A 12 kg gearbox hangs on its machine by this flange, which passes on the full output torque.

Datum: the machine's mounting face, z towards the gearbox.

- Machine: 160 mm pad, 110 mm register at least 4 mm deep, four blind M10 threads on a 130 mm circle at 45°, 135° and so on. Its bolts are M10 x 25 hexagon, 31.4 mm long overall, with washers.
- Gearbox: a nose of 85.92 mm from z = 4 to 16, and a flat seat at z = 16 on five separate 19 mm bosses, with M10 threads on a 124 mm circle at −25°, 25°, 90°, 155° and 205°. The case's front stands at z = 34.
- The output shaft and its seal need the middle free.
- Load: 360 Nm, and 4,000 N sideways on the shaft, 30 mm in front of the mounting face. The motor's weight adds 120 N at z = 260.
- Yearly need: 5,000.

Bolt access settles the shape. The plate is 8 mm thick, so a closed hole would need 8 + 31.4 = 39.4 mm from the mounting face, and the case stands at 34. Four 12 mm slots open at the rim let the bolts slide in sideways instead.

The gearbox screws go in from the machine's side. Their 17.5 mm counterbores seat the heads at z = 11, which leaves a 10 mm head 1 mm below the mounting face. At 62 mm radius, 360 Nm puts 360 / 0.062 / 5 = 1.2 kN on each of the five, which clamping friction can hold.

Die casting in A380 forms the slots and pockets directly and cores the counterbores. The 110 mm spigot, 3.5 mm high, and the 86 mm bore for the nose are then turned in one chucking, so the gearbox sits true to the machine.

The part in CadQuery (millimetres):

```python
"""Output flange."""

from math import cos, radians, sin, tan
import cadquery as cq


def polar(radius, angle):
    return radius * cos(radians(angle)), radius * sin(radians(angle))


OUTPUT_FLANGE_SCREW = dict(d=10, pitch=1.5, length=25, head_d=16, head_h=10, socket=8, clear=11)
STOCK, BLEND = 0.5, 0.8
EDGE = 0.5
PAD_AT = 16
NOSE_D = 86
OUTPUT_SCREWS = [polar(62, angle) for angle in (-25, 25, 90, 155, 205)]
OUTPUT_FLANGE_D, OUTPUT_SPIGOT_D, OUTPUT_SPIGOT, OUTPUT_CIRCLE, OUTPUT_SLOT = 160, 110, 3.5, 130, 12
OUTPUT_PLATE, OUTPUT_GROOVE_R, OUTPUT_GROOVE_AT, BOLT_ROOM = 8, (50, 54.5), 3.5, 24
MOUTH_D, MOUTH_END, MOUTH_CHAMFER = 92, 7, 1.5
OUTPUT_POCKET_R, OUTPUT_POCKET_ANGLES, OUTPUT_POCKET_SPAN, OUTPUT_POCKET_DEPTH = (56.5, 74.5), (68, 112, 248, 292), 15, 3.5
OUTPUT_COUNTERBORE, OUTPUT_SCREW_SEAT = 17.5, OUTPUT_FLANGE_SCREW["head_h"] + 1


def turned(points):
    """The solid of an (r, z) outline about z."""
    return cq.Workplane("XZ").polyline(points).close().revolve(360, (0, 0, 0), (0, 1, 0))


def cone(d, z0, z1, angle):
    """A cast boss or core pin, d across at z0, that narrows toward z1."""
    return turned([(0, z0), (d / 2, z0), (d / 2 - abs(z1 - z0) * tan(radians(angle)), z1), (0, z1)])


def placed(points, body):
    """A copy of the body at each point."""
    return cq.Workplane("XY").pushPoints(points).eachpoint(lambda loc: body.val().moved(loc))


def sector(radii, middle, span, corner):
    """A pocket between two radii, span degrees wide."""
    wedge = [(0, 0), *(polar(3 * radii[1], middle + k * span / 2) for k in (-1, 0, 1)), (0, 0)]
    return (
        cq.Sketch()
        .circle(radii[1])
        .circle(radii[0], mode="s")
        .polygon(wedge, mode="i")
        .vertices()
        .fillet(corner)
    )


def sunk(sketch, z0, z1, angle, blend=BLEND):
    """The sketch at z0, drawn up to z1, narrowing by its draft angle and rounded at that end."""
    return (
        cq.Workplane("XY", origin=(0, 0, z0))
        .placeSketch(sketch)
        .extrude(z1 - z0, taper=angle)
        .faces(">Z")
        .edges()
        .fillet(blend)
    )


def output_flange_casting():
    (inner, outer), front, back = OUTPUT_GROOVE_R, -OUTPUT_SPIGOT - STOCK, PAD_AT + STOCK
    bolts = [polar(OUTPUT_CIRCLE / 2, angle) for angle in (45, 135, 225, 315)]
    part = (
        cone(OUTPUT_FLANGE_D + 3 * STOCK, -STOCK, OUTPUT_PLATE, 2)
        .union(cone(OUTPUT_SPIGOT_D + 2 * STOCK, -STOCK, front, 2))
        .cut(cone(2 * outer, OUTPUT_PLATE, OUTPUT_GROOVE_AT, 5))
        .union(cone(2 * inner, OUTPUT_GROOVE_AT, back, 12))
        .union(placed(OUTPUT_SCREWS, cone(OUTPUT_COUNTERBORE + 7.5, OUTPUT_GROOVE_AT, back, 4)))
        .cut(placed(OUTPUT_SCREWS, cone(OUTPUT_COUNTERBORE - STOCK, front, OUTPUT_SCREW_SEAT - STOCK, 2)))
        .cut(placed(OUTPUT_SCREWS, cone(OUTPUT_FLANGE_SCREW["clear"] - STOCK, MOUTH_END, back, 2)))
        # for a ring spanner on the mounting bolts
        .cut(placed(bolts, cone(BOLT_ROOM, OUTPUT_PLATE, back, -2)))
        .cut(cone(MOUTH_D - STOCK, front, MOUTH_END - STOCK, 2))
        .cut(cone(NOSE_D - STOCK, MOUTH_END - 1, back, 2))
    )
    part = (
        part.copyWorkplane(cq.Workplane("XY", origin=(0, 0, OUTPUT_PLATE)))
        .polarArray(OUTPUT_CIRCLE / 2 + 15, 45, 360, 4)
        .slot2D(30 + OUTPUT_SLOT + 0.5, OUTPUT_SLOT + 0.5)
        .cutBlind(-OUTPUT_PLATE - STOCK, taper=1.5)
    )
    for angle in OUTPUT_POCKET_ANGLES:
        part = part.cut(sunk(sector(OUTPUT_POCKET_R, angle, OUTPUT_POCKET_SPAN, 2), -STOCK, OUTPUT_POCKET_DEPTH, 8))
    return part


OUTPUT_FLANGE_BORE = [(MOUTH_D / 2 + MOUTH_CHAMFER, -OUTPUT_SPIGOT), (MOUTH_D / 2, MOUTH_CHAMFER - OUTPUT_SPIGOT), (MOUTH_D / 2, MOUTH_END), (NOSE_D / 2, MOUTH_END),
                      (NOSE_D / 2, PAD_AT - EDGE), (NOSE_D / 2 + EDGE, PAD_AT)]
OUTPUT_FLANGE_RIM = [(OUTPUT_SPIGOT_D / 2 - EDGE, -OUTPUT_SPIGOT), (OUTPUT_SPIGOT_D / 2, EDGE - OUTPUT_SPIGOT), (OUTPUT_SPIGOT_D / 2, 0),
                     (OUTPUT_FLANGE_D / 2 - EDGE, 0), (OUTPUT_FLANGE_D / 2, EDGE),
                     (OUTPUT_FLANGE_D / 2, OUTPUT_PLATE - EDGE), (OUTPUT_FLANGE_D / 2 - EDGE, OUTPUT_PLATE), (OUTPUT_FLANGE_D / 2 - EDGE, PAD_AT)]

result = (
    output_flange_casting()
    .intersect(turned(OUTPUT_FLANGE_BORE + OUTPUT_FLANGE_RIM[::-1]))
    .copyWorkplane(cq.Workplane("XY", origin=(0, 0, -OUTPUT_SPIGOT)))
    .pushPoints(OUTPUT_SCREWS)
    .circle(OUTPUT_COUNTERBORE / 2)
    .cutBlind(OUTPUT_SCREW_SEAT + OUTPUT_SPIGOT)
    .pushPoints(OUTPUT_SCREWS)
    .circle(OUTPUT_FLANGE_SCREW["clear"] / 2)
    .cutThruAll()
)
```
